A spray nozzle on a drone tilts between 35° down and 10° up, and this piece is what it turns on. Along the tilt axis, from the jet's line at 0, two plastic bushes with an 8 mm bore and flanged outer ends carry it between 9 and 19 mm, and a 4 mm thick crank with an 8 mm hole, flattened to 6 mm, sits from 19.2 to 23.2 mm under an M4 screw. The stainless nozzle holder crosses the axis at right angles with a shank 14 mm across and 18.2 mm long, is glued in place, carries all the water itself and pushes back with 21 N, to be designed for 42 N; everything gets soaked, and 600 are needed a year.

The holder keeps the water to itself, so the block stays dry inside and can be light: aluminium 6061-T6, turned in one piece and anodised against the spray.

A drum 24 mm across and 17.8 mm long sits on the jet's line, with a reamed 14 mm cross bore for the shank. The bore meets the axis, so recoil pushes on the bushes but does not turn the block. Flats 18 mm apart give the holder's shoulder a square seat.

The drum ends at 8.9 mm, 0.1 mm short of the first bush. From there an 8 mm journal runs through both bushes. At the first one 42 N bends it with about 0.5 N m, only 10 MPa.

The journal's end has flats 6 mm apart for the crank. It stops at 23 mm, 0.2 mm inside the crank's face, so the M4 screw clamps the crank against the flats' shoulders and takes out its play.

The part in OpenSCAD (millimetres):

```openscad
// Nozzle block. A drum with its journal; z runs along the tilt axis.

$fn = 96;
eps = 0.01;

DRUM_D = 24;
DRUM_HALF = 8.9;
DRUM_FLATS = 18;
JOURNAL_D = 8;
JOURNAL_FLATS = 6;
CRANK_T = 4;
CRANK_AT = 19.2;
JOURNAL_END = CRANK_AT + CRANK_T - 0.2;
SHANK_D = 14;
EDGE = 0.3;          // chamfer on the free corners

THREAD_D = 4;
THREAD_DEPTH = 9;
PITCH = 0.7;


// The drum and its journal, turned about z.
module turned_body() {
    drum_r = DRUM_D / 2;
    journal_r = (JOURNAL_D - 0.04) / 2;
    rotate_extrude()
        polygon([
            [0, -DRUM_HALF],
            [drum_r - EDGE, -DRUM_HALF],
            [drum_r, -DRUM_HALF + EDGE],
            [drum_r, DRUM_HALF - EDGE],
            [drum_r - EDGE, DRUM_HALF],
            [journal_r, DRUM_HALF],
            [journal_r, JOURNAL_END - EDGE],
            [journal_r - EDGE, JOURNAL_END],
            [0, JOURNAL_END]
        ]);
}

// A blind thread down from the origin: it is drilled three pitches deeper.
module tapped_bore(d, depth, pitch) {
    drill_r = (d - pitch) / 2;
    drill_depth = depth + 3 * pitch;
    rotate_extrude()
        polygon([
            [0, eps],
            [0, -drill_depth - drill_r / tan(59)],
            [drill_r, -drill_depth],
            [drill_r, -depth],
            [d / 2, -depth],
            [d / 2, eps]
        ]);
}

// Cutters that leave two flats, this far across, between z0 and z1.
module spanner_flats(across, z0, z1) {
    for (a = [0, 180])
        rotate([0, 0, a])
            translate([-across, across / 2, z0])
                cube([2 * across, across / 2, z1 - z0]);
}


difference() {
    turned_body();
    spanner_flats(DRUM_FLATS, -DRUM_HALF - eps, DRUM_HALF + eps);
    spanner_flats(JOURNAL_FLATS, CRANK_AT, JOURNAL_END + eps);
    translate([0, 0, JOURNAL_END])
        tapped_bore(THREAD_D, THREAD_DEPTH, PITCH);
    rotate([90, 0, 0])
        cylinder(d = SHANK_D, h = DRUM_FLATS + 2 * eps, center = true);
}
```
